Turn a corner in a tiny gear train: an upright arbor must drive a horizontal shaft three times as fast. You design the wheel on the arbor.

Datum: the arbor's axis, and the wheel's underside. The wheel is pushed up a hexagon, 2.8 mm across flats, against a shoulder, and the hexagon's end is staked under it. From this place the arbor can sink 0.05 mm and rise 0.2 mm.

The horizontal shaft's axis is 3.5 mm below the underside and crosses the arbor's axis. It carries an 8-leaf pinion of module 0.5, 5.2 mm across the tips, whose leaves reach from 4.6 to 6.6 mm from the arbor's axis and float 0.2 mm either way. Between its leaves the pinion is solid up to 1.45 mm from its own axis. Another arbor's surface stands 7.1 mm from ours.

Torque is about 6.5 N mm at full wind, at up to about 1,000 rpm, lightly oiled. Volume is 50,000 a year and cost matters.

Three times eight leaves makes 24 teeth, and at module 0.5 they stand on a 6.0 mm radius. Teeth bent down from a flat disc reach the pinion from above, so one stamping replaces a cut bevel or face gear.

Mild steel sheet of 0.5 mm is enough: 6.5 N mm at 6 mm is a tooth force of 1.1 N. The disc is blanked as a star and its teeth are wiped down, then it is nickel plated.

Each tooth is 0.8 mm wide and tapers to 0.2 mm at the tip, to enter between the leaves. The tips hang 1.9 mm below the underside, which puts them 1.6 mm from the shaft's axis, 0.15 mm clear of the pinion's core, and still 0.1 mm clear when the arbor has sunk. When it has risen, they still reach 0.8 mm in between the leaves. The tooth faces lie 5.75 to 6.25 mm out, so the leaves cover them at either end of the float. They also leave over 0.8 mm to the neighbouring arbor.

The hexagonal hole has 0.05 mm of play.

CAD program (FreeCAD, mm):

```python
"""Crown wheel."""

import math

import FreeCAD as App
import Part
from FreeCAD import Vector

PLAY = 0.1  # on the diameter of running and riveted holes
MODULE = 0.5
CROWN_TEETH = 24
OUTPUT_LEAVES = 8
SHIFT = 0.3
SHAFT_Z = 20.7
SEAT_FLATS = 2.8
CROWN_T, CROWN_Z, CROWN_TOOTH_W, CROWN_TIP_W, CROWN_TAPER = 0.5, 24.2, 0.8, 0.2, 0.85
CROWN_R = MODULE * CROWN_TEETH / 2
CROWN_TIP_Z = SHAFT_Z + MODULE * (OUTPUT_LEAVES / 2 + SHIFT - 1) - PLAY / 2  # a little deep, as the mesh lifts the wheel into its float


def hexagon(flats):
    r = flats / 2 / math.cos(math.radians(30))
    corners = [Vector(r * math.cos(math.radians(a)), r * math.sin(math.radians(a)), 0) for a in range(0, 360, 60)]
    return Part.Face(Part.makePolygon(corners + corners[:1]))


CROWN_BEND = CROWN_T / 2
CROWN_DISC_R = CROWN_R - CROWN_T - CROWN_BEND
CROWN_DROP = CROWN_Z - CROWN_TIP_Z

x_start = CROWN_DISC_R - CROWN_T
x_bend = CROWN_R - CROWN_T / 2 - CROWN_BEND
r_in, r_out = CROWN_BEND, CROWN_BEND + CROWN_T
c45 = math.cos(math.radians(45))


def point(x, z):
    return Vector(x, -CROWN_TOOTH_W, z)


p1 = point(x_start, 0)
p2 = point(x_bend, 0)
p3 = point(x_bend + r_in, -CROWN_BEND)
p4 = point(x_bend + r_in, -CROWN_DROP)
p5 = point(x_bend + r_out, -CROWN_DROP)
p6 = point(x_bend + r_out, -CROWN_BEND)
p7 = point(x_bend, CROWN_T)
p8 = point(x_start, CROWN_T)
mid_in = point(x_bend + r_in * c45, -CROWN_BEND + r_in * c45)
mid_out = point(x_bend + r_out * c45, -CROWN_BEND + r_out * c45)
profile = Part.Wire([
    Part.LineSegment(p1, p2).toShape(),
    Part.Arc(p2, mid_in, p3).toShape(),
    Part.LineSegment(p3, p4).toShape(),
    Part.LineSegment(p4, p5).toShape(),
    Part.LineSegment(p5, p6).toShape(),
    Part.Arc(p6, mid_out, p7).toShape(),
    Part.LineSegment(p7, p8).toShape(),
    Part.LineSegment(p8, p1).toShape(),
])
strip = Part.Face(profile).extrude(Vector(0, 2 * CROWN_TOOTH_W, 0))

half = [(CROWN_TIP_W / 2, 0), (CROWN_TOOTH_W / 2, CROWN_TAPER), (CROWN_TOOTH_W / 2, 2 * CROWN_DROP)]
outline = [Vector(0, y, h - CROWN_DROP) for y, h in half]
outline += [Vector(0, -y, h - CROWN_DROP) for y, h in reversed(half)]
front = Part.Face(Part.makePolygon(outline + outline[:1]))
tooth = strip.common(front.extrude(Vector(2 * CROWN_R, 0, 0)))

crown = Part.makeCylinder(CROWN_DISC_R, CROWN_T)
crown = crown.multiFuse([tooth.rotated(Vector(0, 0, 0), Vector(0, 0, 1), i * 360 / CROWN_TEETH) for i in range(CROWN_TEETH)])
crown = crown.removeSplitter()
crown = crown.cut(hexagon(SEAT_FLATS + PLAY / 2).extrude(Vector(0, 0, CROWN_T)))

result = crown
Part.show(result)
```
